This is the body of a panning sensor head. It joins the neck below, two tilt drives at the sides and a lid that carries a radar. Datum: where pan and tilt axes cross.

- Neck: 139.9 mm outside, 115 inside, top face at -96 mm, eight M6 threads on 126 mm, O-ring 3.5 mm below the top.
- Slip ring: 110 mm, inside the neck. Its 8 mm wide tab is screwed to the neck's top face, 63 mm behind the pan axis.
- Earth leads: one M4 screw in the floor, 65 mm in front of the pan axis.
- Tilt drives: bodies of 150 mm that reach 115 mm in from each side face, with an O-ring 6 mm in and flanges of 182 mm. Six M5 screws on 166 mm hold each, 9 mm deep in the head. One sits 6° out of step, and the whole pattern leans back by 2.5°, the middle of the tilt range of -85° to 90°.
- Between them, on the pan axis, a 70 mm coupling with at least 20 mm free on either side for leads.
- Lid: seats at +96 mm, 351 x 225 mm.
- Front and rear covers: 300 x 174 x 4 mm, over openings for hands and circuit boards.
- Loads: 18 kg at 124 mm outside each side face, 60 N m about the pan axis, 50 N m on the lid in a gust.
- IP66, outdoors. 60 a year, with little money for tooling.

Two drives of 115 mm, the 70 mm coupling and 23 mm on either side of it make the box 346 mm wide. It is 220 mm deep. From billet that would be 41 kg of aluminium, mostly chips, so at 60 a year I sand cast it in A356 from a simple pattern.

The room is open at the top and narrows downward by 1.2° a side, so it draws without a core. The side walls are 15 mm thick at the rim, enough for blind M5 threads round the 150 mm bores. The front and rear walls keep 14 mm behind the 4 mm cover recesses, for sixteen blind M4 each. No screw hole there opens into the room.

The floor is 10 mm thick. A ring pad raises it round the neck, leaving 11 mm under the M6 heads. The neck enters a bore 7 mm deep, which covers its O-ring. All six sides are milled. Two dowels place the lid, and ten M4 screws hold it.

The part in CadQuery (millimetres):

```python
"""Head housing."""

import math
import cadquery as cq

LEAD_IN = 0.8
GROOVE_DEPTH = 1.5
GROOVE_WIDTH = 2.7
PITCH = {3: 0.5, 4: 0.7, 5: 0.8, 6: 1, 8: 1.25, 10: 0.75, 12: 1.5, 16: 1.5, 20: 1.5, 25: 1.5}      # M10: fine; M12 and over: gland threads, EN 60423
CLEARANCE = {3: 3.4, 4: 4.5, 5: 5.5, 6: 6.6, 8: 9, 12: 13.5}
DRILL_POINT = 140
NECK_Z = 246
TILT_Z = 498
TILT_RANGE = (-85, 90)
DRAFT = 1.2
WINDOW_R = 12
NECK_OUTER, NECK_WIDTH = 140, 156                                # the neck; width: its length
NECK_BOLTS_CIRCLE, NECK_BOLTS_COUNT, NECK_BOLTS_M, NECK_BOLTS_START = 126, 8, 6, 22.5      # screws on a circle
SLIP_RING_TAB = (8, 63)
HEAD, HEAD_UNDER, HEAD_TOP, HEAD_R = (346, 220), -103, 96, 12
HEAD_ROOM, HEAD_FLOOR, HEAD_PAD, HEAD_HOLE = (316, 184, 20), -93, (146, -85), 113
HEAD_COVER = (300, 174)
HEAD_COVER_T = 4
HEAD_COVER_Z = 3
HEAD_WINDOW = (266, 140)
HEAD_BOND = (0, -65)
LID_T = 16
LID_SCREWS = [(x, y) for x in (-120, 0, 120) for y in (-101, 101)] + [(x, y) for x in (-167.5, 167.5) for y in (-55, 55)]
LID_DOWELS = [(-75, -101), (85, 101)]
NECK_SEAT = NECK_Z + NECK_WIDTH - TILT_Z
TILT_BOSS = (182, 17)
TILT_BODY = 150
TILT_BOLTS_CIRCLE, TILT_BOLTS_M, TILT_BOLTS_LENGTH = 166, 5, 20
TILT_SINK = 6


def polar(r, degrees):
    return r * math.cos(math.radians(degrees)), r * math.sin(math.radians(degrees))


def cover_screws(size, count=4, between=(0,)):
    """count in each long row; between: where those of the short sides lie, in heights."""
    w, h = size[0] - 13, size[1] - 13
    return [(w * (k / (count - 1) - 0.5), j * h / 2) for k in range(count) for j in (-1, 1)] + [(i * w / 2, share * h) for share in between for i in (-1, 1)]


def on(body, plane):
    return body.copyWorkplane(cq.Workplane(plane))


def cut_turned(body, plane, points, profile):
    """Cuts a turned shape at the points; profile: (radius, height) from the plane."""
    tool = cq.Workplane("XZ").polyline(profile).close().revolve(360, (0, 0, 0), (0, 1, 0)).val()
    return on(body, plane).pushPoints(points).cutEach(lambda loc: tool.moved(loc), True)


def seat_bore(body, plane, d, depth):
    r = d / 2
    return cut_turned(body, plane, [(0, 0)], [(0, 0), (r + LEAD_IN, 0), (r, -LEAD_IN), (r, -depth), (0, -depth)])


def stepped_hole(body, plane, points, d, depth, core, core_depth):
    tip = core / 2 / math.tan(math.radians(DRILL_POINT / 2))
    return cut_turned(body, plane, points, [
        (0, 0), (d / 2, 0), (d / 2, -depth), (core / 2, -depth), (core / 2, -core_depth), (0, -core_depth - tip),
    ])


def tap(body, plane, points, m, grip):
    """Blind threads for screws that go in by grip."""
    thread = round(grip + 1.6 * PITCH[m], 1)
    return stepped_hole(body, plane, points, m, thread, round(m - PITCH[m], 1), thread + 2 * PITCH[m])


def dowel_hole(body, plane, points, d, depth):
    return stepped_hole(body, plane, points, d, depth, d - 0.2, depth + 1.5)


def rounded(w, h, r):
    return cq.Sketch().rect(w, h).vertices().fillet(r)


def seal_groove(body, plane, w, h, r):
    """The groove of an O-ring that runs along the edge of a rounded rectangle."""
    outer, inner = [
        cq.Workplane(plane).placeSketch(rounded(w + 2 * k, h + 2 * k, r + k)).extrude(-GROOVE_DEPTH)
        for k in (GROOVE_WIDTH / 2, -GROOVE_WIDTH / 2)
    ]
    return body.cut(outer.cut(inner))


def drawn_in(height):
    return height * math.tan(math.radians(DRAFT))


def level(z, up=True):
    return cq.Plane(origin=(0, 0, z), xDir=(1, 0, 0), normal=(0, 0, 1 if up else -1))


HEAD_FACES = [cq.Plane(origin=(0, s * (HEAD[1] / 2 - HEAD_COVER_T), HEAD_COVER_Z), xDir=(-s, 0, 0), normal=(0, s, 0)) for s in (-1, 1)]      # seats of the front and the rear cover
HEAD_ENDS = [cq.Plane(origin=(s * HEAD[0] / 2, 0, 0), xDir=(0, s, 0), normal=(s, 0, 0)) for s in (1, -1)]  # right, left
SEAT_X = polar(1, -sum(TILT_RANGE) / 2)
CARTRIDGE_SEATS = [cq.Plane(origin=(s * HEAD[0] / 2, 0, 0), xDir=(0, s * SEAT_X[0], s * SEAT_X[1]), normal=(s, 0, 0)) for s in (1, -1)]      # turned to the middle of the tilt range
TILT_SCREWS = [polar(TILT_BOLTS_CIRCLE / 2, a) for a in (6, 60, 120, 180, 240, 300)]      # one is out of step, so that the drive goes in only one way round
HEAD_COVER_SCREWS, LID_SINK = cover_screws(HEAD_COVER, 6, (-0.25, 0.25)), 4.5


def head_room(top, pad_top):
    sections = []
    for z in (HEAD_FLOOR, top):
        k = drawn_in(HEAD_TOP - z)
        section = rounded(HEAD_ROOM[0] - 2 * k, HEAD_ROOM[1] - 2 * k, HEAD_ROOM[2] - k)
        sections.append(section.moved(cq.Location(cq.Vector(0, 0, z))))
    room = cq.Workplane("XY").placeSketch(*sections).loft(ruled=True)
    room = room.faces("<Z").edges().fillet(5)
    foot = cq.Solid.makeCone(
        HEAD_PAD[0] / 2 + HEAD_PAD[1] - HEAD_FLOOR,
        HEAD_PAD[0] / 2 + HEAD_PAD[1] - pad_top,
        pad_top - HEAD_FLOOR,
        cq.Vector(0, 0, HEAD_FLOOR),
    )
    return room.cut(cq.Workplane(obj=foot))


def make_head_housing():
    body = cq.Workplane(level(HEAD_UNDER)).placeSketch(rounded(*HEAD, HEAD_R)).extrude(HEAD_TOP - HEAD_UNDER)
    body = body.faces("<Z").edges().fillet(HEAD_R - 2)
    body = body.cut(head_room(HEAD_TOP + 1, HEAD_PAD[1]))

    for face in HEAD_FACES:
        body = on(body, face).placeSketch(rounded(HEAD_COVER[0] + 0.6, HEAD_COVER[1] + 0.6, 8.3)).cutBlind(HEAD_COVER_T)
        body = on(body, face).placeSketch(rounded(*HEAD_WINDOW, WINDOW_R)).cutBlind(-20)
        body = seal_groove(body, face, HEAD_WINDOW[0] + 8, HEAD_WINDOW[1] + 8, WINDOW_R + 4)
        body = tap(body, face, HEAD_COVER_SCREWS, 4, 12 - HEAD_COVER_T)

    for end, seat in zip(HEAD_ENDS, CARTRIDGE_SEATS):
        body = seat_bore(body, end, TILT_BODY, 24)
        body = tap(body, seat, TILT_SCREWS, TILT_BOLTS_M, TILT_BOLTS_LENGTH - TILT_BOSS[1] + TILT_SINK)

    body = seat_bore(body, level(HEAD_UNDER, False), NECK_OUTER, NECK_SEAT - HEAD_UNDER)
    floor, floor_t = level(HEAD_PAD[1]), HEAD_PAD[1] - NECK_SEAT
    neck_screws = [polar(NECK_BOLTS_CIRCLE / 2, NECK_BOLTS_START + 360 * k / NECK_BOLTS_COUNT) for k in range(NECK_BOLTS_COUNT)]
    body = on(body, floor).pushPoints([(0, 0)]).hole(HEAD_HOLE, floor_t)
    body = on(body, floor).center(0, SLIP_RING_TAB[1] - 6).placeSketch(rounded(SLIP_RING_TAB[0] + 4, 22, 5)).cutBlind(-floor_t)
    body = on(body, floor).pushPoints(neck_screws).hole(CLEARANCE[NECK_BOLTS_M], floor_t)
    body = on(body, floor).pushPoints([HEAD_BOND]).hole(4, floor_t)

    top = level(HEAD_TOP)
    body = seal_groove(body, top, HEAD_ROOM[0] + 7, HEAD_ROOM[1] + 7, HEAD_ROOM[2] + 3.5)
    body = tap(body, top, LID_SCREWS, 4, 20 - LID_T + LID_SINK)
    return dowel_hole(body, top, LID_DOWELS, 4, 8)


result = make_head_housing()
```
